Two angular contact bearings carry the lower end of an upright gear shaft in a milling head. This part keeps their outer rings in the housing from below. The datum is the underside of the housing's boss.

- Boss: grey iron, 116 across, with an 80 mm bore. It may be drilled and tapped.
- The lower ring's face lies 4 mm inside the bore and is 71 to 80 across. The rings must be clamped with no end play.
- A lock nut 58 across turns with the shaft at up to 1,500 rpm, from 4 mm inside to 10 mm outside the datum.
- Thrust downward from the bevel teeth, in the worse direction of rotation: 12.3 kN × (tan 20° × sin 43.6° + sin 35° × cos 43.6°) / cos 35° = 10 kN.
- Oil drains down through the bearings and must get out freely.
- 30 mm is free below the boss.
- Build rate: 60 a year.

The retainer must press on the bearing ring, not on the boss. A spigot 79.9 across reaches into the 80 bore and meets the ring while the flange is still 0.3 mm off the boss. The screws clamp the bearings as long as that gap stays open, and tolerances can close it: two rings made for pairing, each up to 0.25 mm narrow, 0.3 on the depth of the bore and 0.1 on the spigot make 0.9 mm. So at assembly, with the screws tightened evenly and only lightly, so that they lift the shaft and seat the rings, a 0.1 mm feeler must pass between flange and boss all round. If it does not, the flange's inner face is turned back until it does, by 0.7 mm at most.

The 70 mm bore leaves 6 mm all round the turning lock nut, and the oil drains through the same gap. The spigot's wall is still about 5 mm thick and covers the ring's face.

The flange is 116 across, like the boss, and 7.7 thick. Four M8 screws on a 98 circle share the 10 kN thrust, 2.5 kN each. On that circle their threads have about 4 mm of iron toward the bore's chamfered mouth and 5 mm toward the rim.

The part is round apart from its four holes, so it is turned from C45 tube, drilled in a jig and blackened.

CAD program (FreeCAD, mm):

```python
"""Bearing retainer. Clamps the outer rings of the lower pair. The origin lies on the outer face"""

import math

import FreeCAD as App
import Part
from FreeCAD import Vector

SLIP = 0.1  # play of the spigot in the housing's bore, on the diameter
NIP = 0.3  # gap under a cap that clamps a bearing
CLEARANCE = {4: 4.5, 6: 6.6, 8: 9, 12: 13, 16: 16.5}
B7208 = (40, 80, 18, 11.9, 13)
LOWER_BOSS_D, LOWER_BOSS_Z = 116, -146
PAIR_Z = -124  # between the two lower bearings
PAIR_SHOULDER_D = 70
RETAINER_T, RETAINER_CIRCLE, RETAINER_SCREWS = 8, 98, 4


def bolt_circle(d, count, start=0):
    angles = [math.radians(start + 360 * k / count) for k in range(count)]
    return [Vector(d / 2 * math.cos(a), d / 2 * math.sin(a), 0) for a in angles]


RETAINER_HOLES = bolt_circle(RETAINER_CIRCLE, RETAINER_SCREWS, 45)


def turned(*corners, zero=0):
    """Half the section of a round piece, as (diameter, height); the height 'zero' becomes the piece's origin."""
    points = [Vector(d / 2, 0, z - zero) for d, z in corners]
    return Part.Face(Part.makePolygon(points + points[:1]))


face, spigot = LOWER_BOSS_Z - RETAINER_T, B7208[1] - SLIP
top = PAIR_Z - B7208[2]
edge, lead = 1, 0.5  # chamfers on the outer face and on the spigot

section = turned(
    (PAIR_SHOULDER_D, face + edge),
    (PAIR_SHOULDER_D + 2 * edge, face),
    (LOWER_BOSS_D - 2 * edge, face),
    (LOWER_BOSS_D, face + edge),
    (LOWER_BOSS_D, LOWER_BOSS_Z - NIP),
    (spigot, LOWER_BOSS_Z - NIP),
    (spigot, top - lead),
    (spigot - 2 * lead, top),
    (PAIR_SHOULDER_D, top),
    zero=face,
)
retainer = section.revolve(Vector(0, 0, 0), Vector(0, 0, 1), 360)
for hole in RETAINER_HOLES:
    retainer = retainer.cut(Part.makeCylinder(CLEARANCE[8] / 2, RETAINER_T, hole))

result = retainer
Part.show(result)
```
